The power and control units of a control cabinet hang on one carrier against two rear posts, so that they can be wired on a bench first. Positions are (right, up) in mm from the lower left fixing bolt.

- M6 fixing bolts at (0, 0), (495, 0), (0, 300) and (495, 300).
- Mounting rail: M4 screws at (37, 250) and (455, 250). Units on it reach from 187 to 313 up.
- Servo drive: M4 at (71, -25) and (71, 155).
- Motion controller: M4 at (281, -15) and (281, 115).
- Earth bar: M4 bolts with nuts behind, at (441, -19) and (441, 139).
- The cabinet leaves room from -15 to 510 across.
- The units weigh 3.4 kg in all. Allow three times that in transport.
- Metal cases and the earth bar must be in electrical contact with the carrier.
- The units' screws go in from the front, with nothing to hold behind, except at the earth bar.
- 24 a year.

Front-only screws mean threads in the carrier itself, and that sets its thickness. I take 4 mm aluminium plate, one screw diameter of M4 thread. Thin steel sheet would need rivet nuts at every point.

Strength follows easily. Three times 3.4 kg is 100 N; at the middle of the 495 mm span it gives 12.4 N·m and about 12 MPa.

The plate is flat, 519 x 375 mm, and reaches from -12 to 507 across, inside the room given. It extends 35 mm below the lower bolts, to take in the servo drive's lower screw, and 40 mm above the upper ones, past the tallest unit on the rail.

It is laser-cut with 6.6 mm holes for the fixing bolts and 4.5 mm holes for the earth bar, and six M4 threads are tapped. It gets no paint or anodising, since either would insulate the units and the earth bar from it.

CAD program (FreeCAD, mm):

```python
"""Power chassis, drawn where it stands in the cabinet: x is right, z is up and the front faces -y. The lower left fixing bolt is at x = -511, z = 420; the plate lies from y = 566 to 570."""

import FreeCAD as App
import Part
from FreeCAD import Vector

CLEAR = {3: 3.4, 4: 4.5, 5: 5.5, 6: 6.6, 8: 9, 10: 11, 12: 13}
TUBE = 30
DEPTH = 600
BAY = 525
SKIN = 1
CABINET_X = -2 * BAY - SKIN
CHASSIS_BOLT_Z = (420, 720)
CHASSIS_X, CHASSIS_Z, CHASSIS_T, DIN_Z, DIN_X = (-523, -4), (385, 760), 4, 670, (-480, -50)
WALL_UNITS = {"Servo drive": (-440, 485, (50, 160, 140)), "Motion controller": (-230, 470, (180, 110, 40))}
EARTH_BAR_AT = (-70, 480)
EARTH_BAR = (10, 8, 172)


def both(half):
    return -half, half


def holes(d, span, centres):
    return [Part.makeCylinder(d / 2, span[1] - span[0], Vector(x, span[0], z), Vector(0, 1, 0)) for x, z in centres]


def grid(us, vs):
    return [(u, v) for u in us for v in vs]


def around(centre, half):
    return centre - half, centre + half


def inset(span, by):
    return span[0] + by, span[1] - by


CABINET_POST_X = [CABINET_X + bay * BAY + x for bay in (0, 1) for x in inset((0, BAY), TUBE / 2)]
CHASSIS_FACE = DEPTH - TUBE - CHASSIS_T
DIN_SCREWS = grid(inset(DIN_X, 6), [DIN_Z])
WALL_SCREWS = [(x, z + way * (size[1] / 2 + 10)) for x, z, size in WALL_UNITS.values() for way in both(1)]
EARTH_BAR_SCREWS = grid(EARTH_BAR_AT[:1], around(EARTH_BAR_AT[1], EARTH_BAR[2] / 2 - 7))

through = around(CHASSIS_FACE + CHASSIS_T / 2, CHASSIS_T)
plate = Part.makeBox(
    CHASSIS_X[1] - CHASSIS_X[0],
    CHASSIS_T,
    CHASSIS_Z[1] - CHASSIS_Z[0],
    Vector(CHASSIS_X[0], CHASSIS_FACE, CHASSIS_Z[0]),
)
plate = plate.makeFillet(3, [e for e in plate.Edges if abs(e.Length - CHASSIS_T) < 1e-6])

result = plate.cut(
    holes(CLEAR[6], through, grid(CABINET_POST_X[2:], CHASSIS_BOLT_Z))
    + holes(4, through, DIN_SCREWS + WALL_SCREWS)
    + holes(CLEAR[4], through, EARTH_BAR_SCREWS)
)
Part.show(result)
```
